Air enters a small trumpet through a sliding tuning pipe. This piece holds that pipe and leads the air on, round a right angle, toward the valves. Datum: the centre of its top end, axis pointing down.

- Tuning pipe: 10.95 mm outside diameter. It slides between 24 and 58 mm deep, greased and airtight at 7 kPa.
- Top: the outside fits 3 mm into a clamp collar of 12.1 mm bore.
- Outlet: 96 mm down and 52 mm sideways, pointing sideways. It fits 3 mm into a ferrule of 12.1 mm bore and continues into a 10.8 mm bore.
- Two braces, coped to 12 mm diameter, hold it 21 and 46 mm down.
- 100 N may come down the pipe through the collar.
- Wet inside, handled outside.
- 400 a year.

Collar, ferrule and braces all want a 12 mm outside, so the sleeve is one length of drawn C260 brass tube, bent once and silver-plated.

The tube starts with a 10.5 mm bore and a 0.75 mm wall. The straight leg is then reamed to 11 mm for 61 mm, 3 mm deeper than the pipe ever goes. Reaming gives the pipe a true bore with 0.05 mm of play for grease, and still leaves a 0.5 mm wall.

The bend has a 30 mm radius, two and a half times the tube's diameter, which filled tube takes without wrinkling. It leaves 66 mm of straight leg above, enough for the reamer, and 22 mm beyond it to the outlet.

In the reamed part, 100 N on 18 mm² of wall is 5.5 MPa.

The model, in FreeCAD:

```python
"""Sleeve."""

import math

import FreeCAD as App
import Part
from FreeCAD import Vector

FIRST_VALVE_Z, VALVE_PITCH = 279, 25
VALVE_Z = [FIRST_VALVE_Z - k * VALVE_PITCH for k in range(4)]
LOOP_X, LEAD_X = 61, -3  # sideways: the valves' datum; axis of the tuning pipe
TUBE_D = 12
PORT_D = 10.5
BOW_R = 10
LAP = 3
HIGH = -1
ELBOW_X = LOOP_X - HIGH - BOW_R - LAP  # end of the outlet, measured from the same zero as LEAD_X
SLEEVE_TOP = 300
SLEEVE_R, SLEEVE_BORE, SLEEVE_REAMED = 30, 11, 61

Y = Vector(0, 1, 0)

top = SLEEVE_TOP - VALVE_Z[3]
start = Vector(0, 0, 0)
bend_start = Vector(0, top - SLEEVE_R, 0)
bend_mid = Vector(
    SLEEVE_R * (1 - math.cos(math.pi / 4)),
    top - SLEEVE_R + SLEEVE_R * math.sin(math.pi / 4),
    0,
)
bend_end = Vector(SLEEVE_R, top, 0)
end = Vector(ELBOW_X - LEAD_X, top, 0)

path = Part.Wire([
    Part.LineSegment(start, bend_start).toShape(),
    Part.Arc(bend_start, bend_mid, bend_end).toShape(),
    Part.LineSegment(bend_end, end).toShape(),
])


def sweep(diameter):
    profile = Part.Wire([Part.makeCircle(diameter / 2, start, Y)])
    return path.makePipeShell([profile], True, False)


piece = sweep(TUBE_D).cut(sweep(PORT_D))
reamed = Part.makeCylinder(SLEEVE_BORE / 2, SLEEVE_REAMED, start, Y)

result = piece.cut(reamed)
Part.show(result)
```
